- Holds the pilot's camera at the nose of a racing quadcopter, looking forward and 45 degrees up.
- Stands on two round posts, 5 mm in diameter, 25 mm apart, between a floor and a roof that are 27 mm apart. It goes down the posts from above before the roof is fitted, and must stay put meanwhile.
- Camera: body 14 x 14 mm, M8 lens in front, one M2 screw in each side, 2 to 4 mm behind the body's face depending on make. Its lead leaves at the back.
- A nut, 5.5 mm across and 1.2 mm high, stands on the floor midway between the posts, 3 mm behind their line.
- Outdoor use, with crashes and motor vibration.
- The shop prints nylon but no rubbery plastics. No moulds; 300 a year.

The mount must grip round posts without screws, in a plastic that springs but doesn't stretch. I print it upright in PA12, so that the bores come out true.

Each post gets two collars, 6 mm high, one at the floor and one at the roof. They are bored 4.9 mm for the 5 mm post and slit behind, so they open like clips. The bores are drawn out 0.2 mm sideways to take up error in the posts' spacing. Between the collars the bore is 5.4 mm and touches nothing. The mount is 27 mm high, so the roof closes on it.

The camera slides in from behind, into a 14.4 mm square pocket. Ribs 13.9 mm apart pinch it until its screws are in. Those pass through slots with 2 mm of travel, which covers holes from 2 to 4 mm behind the face. A hood of 14.5 mm, bored 11 mm, surrounds the lens. The pocket's floor stops short of the nut.

The model, in build123d:

```python
"""Camera mount. The nose points to -x and z runs up from the floor; the origin lies midway between the posts, 25 mm behind their line.
Depths run back along the lens axis from the hood's rim."""

import math
from build123d import *

PRINT_LEAD_IN = 0.5
GRIP = 0.1  # the prints' springy jaws are this much closer than what they hold
POST_X, POST_Y = 25, 12.5
POST_D, POST_L = 5, 27
POSTS = [(x, y) for x in (-POST_X, POST_X) for y in (-POST_Y, POST_Y)]
FRONT_POSTS = POSTS[:2]
CAMERA_TILT = 45
LENS_X, LENS_Z = -36.1, 22.1
HOOD_D, LENS_D, HOOD_L, HOOD_RIM_R = 14.5, 11, 4.5, 0.7
HOUSING_ROWS = [(1, 14.2, 14.2, 7), (2.2, 14.8, 14.8, 7.1), (3.4, 16.4, 16.4, 6.7), (4.7, 18.6, 19, 4.9), (6, 20, 20.2, 3)]  # depth, width, height, radius
CAMERA_W, CAMERA_POCKET, POCKET_DEPTH, POCKET_MOUTH_DEPTH = 14, 14.4, 6, 12.5  # for a 14 x 14 nano camera with an M8 lens
POCKET_RIB_Y, POCKET_RIB_R = 4, 0.6  # ribs in the pocket's roof and floor pinch the camera
SIDE_SCREW_DEPTH, SIDE_SCREW_TRAVEL = 9, 2  # slots, for cameras that are tapped 2 to 4 behind their face
SIDE_SCREW_D, SIDE_SCREW_HEAD_D, SIDE_SCREW_SEAT_Y = 2.4, 4.3, 8.6  # the camera's M2 screws
COLLAR_D, COLLAR_H = 8, 6
COLLAR_WAIST = [(17, 5, 0), (9.8, 6.8, 4), (9.8, POST_L - COLLAR_H, 0), (17, POST_L - COLLAR_H, 0)]  # y, z, radius: what lies open between the collars
COLLAR_BORE, COLLAR_OVAL = POST_D - GRIP, 0.2  # tight fore and aft, and drawn out toward the housing for the posts' spacing
COLLAR_SLIT_Y, COLLAR_SLIT_W = 11.4, 0.6  # a nylon collar springs open where a TPU one stretches
POST_ROOM_D = 5.4  # between the collars
MOUNT_H = POST_L  # the top plate closes on it
MOUNT_BACK_X = -21.5
LEG_ROWS = [(6.5, 9.9, 9.6), (14, 10.4, 13.6), (20, 10.6, 16.1), (25, 10.6, 16.2)]  # depth, drop below the lens axis, outer y
LEG_R, LEG_KNEE, LEG_KNEE_R, LEG_TOP = 2.8, 5.2, 3.5, (-1, 9.2)
BROW_ROWS = [(MOUNT_H - COLLAR_H, -31.8, -32, -28.4, 13.5), (MOUNT_H, -26.6, -27.4, -28.4, 11.6)]
BROW_R, BROW_SHOULDER_Y, BROW_SHOULDER_R, BROW_BACK_Y = 20, 7.5, 4, 11.5
FLOOR_END_X, FLOOR_END_H = -25.6, 4  # the pocket's floor stops short of the centre nut
ON_FLOOR = (Align.CENTER, Align.CENTER, Align.MIN)


def outline(corners):
    """A polygon whose corners (x, y, radius) are rounded."""
    with BuildSketch(mode=Mode.PRIVATE) as shape:
        turn = sum(a[0] * b[1] - b[0] * a[1] for a, b in zip(corners, corners[1:] + corners[:1]))
        Polygon(*[(x, y) for x, y, _ in corners][::1 if turn > 0 else -1], align=None)
        for x, y, radius in corners:
            if radius:
                fillet(shape.vertices().sort_by_distance((x, y, 0))[0], radius)
    return shape.sketch


def both_sides(half):
    """Corners at +y, and their mirror images."""
    return half + [(x, -y, r) for x, y, r in reversed(half) if y]


tilt = math.radians(CAMERA_TILT)
rim = Plane((LENS_X, 0, LENS_Z), x_dir=(0, 1, 0), z_dir=(math.cos(tilt), 0, -math.sin(tilt)))
depth, width, height, radius = HOUSING_ROWS[-1]
with BuildPart() as mount:
    # Hood, and the housing that swells from it
    with BuildSketch(rim):
        Circle(HOOD_D / 2)
    extrude(amount=HOOD_L)
    fillet(mount.faces().sort_by(Axis(rim.origin, rim.z_dir))[0].edges(), HOOD_RIM_R)
    for at, *size in HOUSING_ROWS:
        with BuildSketch(rim.offset(at)):
            RectangleRounded(*size)
    loft()
    with BuildSketch(rim.offset(depth)):
        RectangleRounded(width, height, radius)
    extrude(amount=POST_L)
    # Brow to the upper collars, legs to the lower ones
    loft([Plane.XY.offset(z) * outline(both_sides([(middle, 0, BROW_R), (shoulder, BROW_SHOULDER_Y, BROW_SHOULDER_R), (x, y, 0), (-POST_X, POST_Y, 0), (MOUNT_BACK_X, BROW_BACK_Y, 0)]))
          for z, middle, shoulder, x, y in BROW_ROWS])
    with BuildPart():
        loft([Plane(rim.offset(at).origin, -rim.y_dir, rim.z_dir) * outline(both_sides([(drop, y, LEG_R), (LEG_KNEE, y, LEG_KNEE_R), (*LEG_TOP, 0)])) for at, drop, y in LEG_ROWS])
        split(bisect_by=Plane.YZ.offset(-POST_X), keep=Keep.BOTTOM)
    split(bisect_by=Plane.XY)
    split(bisect_by=Plane.YZ.offset(MOUNT_BACK_X), keep=Keep.BOTTOM)
    # Collars; the lower ones sweep up into the housing's sides
    with BuildPart():
        with Locations(FRONT_POSTS[1]):
            Cylinder(COLLAR_D / 2, MOUNT_H, align=ON_FLOOR)
        extrude(Plane.YZ.offset(-POST_X) * outline(COLLAR_WAIST), amount=COLLAR_D, both=True, mode=Mode.SUBTRACT)
        mirror(about=Plane.XZ)
    # Their bores, each with a lead-in below and a slit behind
    with BuildPart(mode=Mode.SUBTRACT):
        with BuildSketch():
            with Locations((-POST_X, POST_Y + (GRIP - COLLAR_OVAL) / 2)):
                SlotCenterToCenter(COLLAR_OVAL, COLLAR_BORE, rotation=90)
            with Locations((-POST_X, COLLAR_SLIT_Y)):
                Rectangle(COLLAR_D, COLLAR_SLIT_W, align=(Align.MIN, Align.CENTER))
        extrude(amount=MOUNT_H)
        with Locations((-POST_X, POST_Y, COLLAR_H)):
            Cylinder(POST_ROOM_D / 2, MOUNT_H - 2 * COLLAR_H, align=ON_FLOOR)
        with Locations((-POST_X, POST_Y, 0), (-POST_X, POST_Y, MOUNT_H - COLLAR_H)):
            Cone(COLLAR_BORE / 2 + PRINT_LEAD_IN, COLLAR_BORE / 2 - PRINT_LEAD_IN, 2 * PRINT_LEAD_IN, align=ON_FLOOR)
        mirror(about=Plane.XZ)
    # Lens bore, and the camera's ribbed pocket with its wider mouth
    with BuildSketch(rim):
        Circle(LENS_D / 2)
    extrude(amount=POCKET_DEPTH, mode=Mode.SUBTRACT)
    with BuildSketch(rim.offset(POCKET_DEPTH)):
        Rectangle(CAMERA_POCKET, CAMERA_POCKET)
        with GridLocations(2 * POCKET_RIB_Y, CAMERA_W - GRIP + 2 * POCKET_RIB_R, 2, 2):
            Circle(POCKET_RIB_R, mode=Mode.SUBTRACT)
    extrude(amount=POST_L, mode=Mode.SUBTRACT)
    mouth = CAMERA_POCKET + 2 * PRINT_LEAD_IN
    for at, size in ((POCKET_MOUTH_DEPTH - 2 * PRINT_LEAD_IN, mouth - 4 * PRINT_LEAD_IN), (POCKET_MOUTH_DEPTH, mouth), (2 * POST_L, mouth)):
        with BuildSketch(rim.offset(at)):
            Rectangle(size, size)
    loft(ruled=True, mode=Mode.SUBTRACT)
    # Slots for the side screws, and room for the centre nut
    for side in (1, -1):
        seat = Plane(rim.offset(SIDE_SCREW_DEPTH).origin + (0, side * SIDE_SCREW_SEAT_Y, 0), x_dir=rim.z_dir, z_dir=(0, side, 0))
        with BuildSketch(seat):
            SlotCenterToCenter(SIDE_SCREW_TRAVEL, SIDE_SCREW_HEAD_D)
        extrude(amount=POST_Y, mode=Mode.SUBTRACT)
        with BuildSketch(seat):
            SlotCenterToCenter(SIDE_SCREW_TRAVEL, SIDE_SCREW_D)
        extrude(amount=-SIDE_SCREW_SEAT_Y, mode=Mode.SUBTRACT)
    with BuildSketch():
        with Locations((FLOOR_END_X, 0)):
            Rectangle(mouth, mouth, align=(Align.MIN, Align.CENTER))
    extrude(amount=FLOOR_END_H, mode=Mode.SUBTRACT)

result = mount.part
```
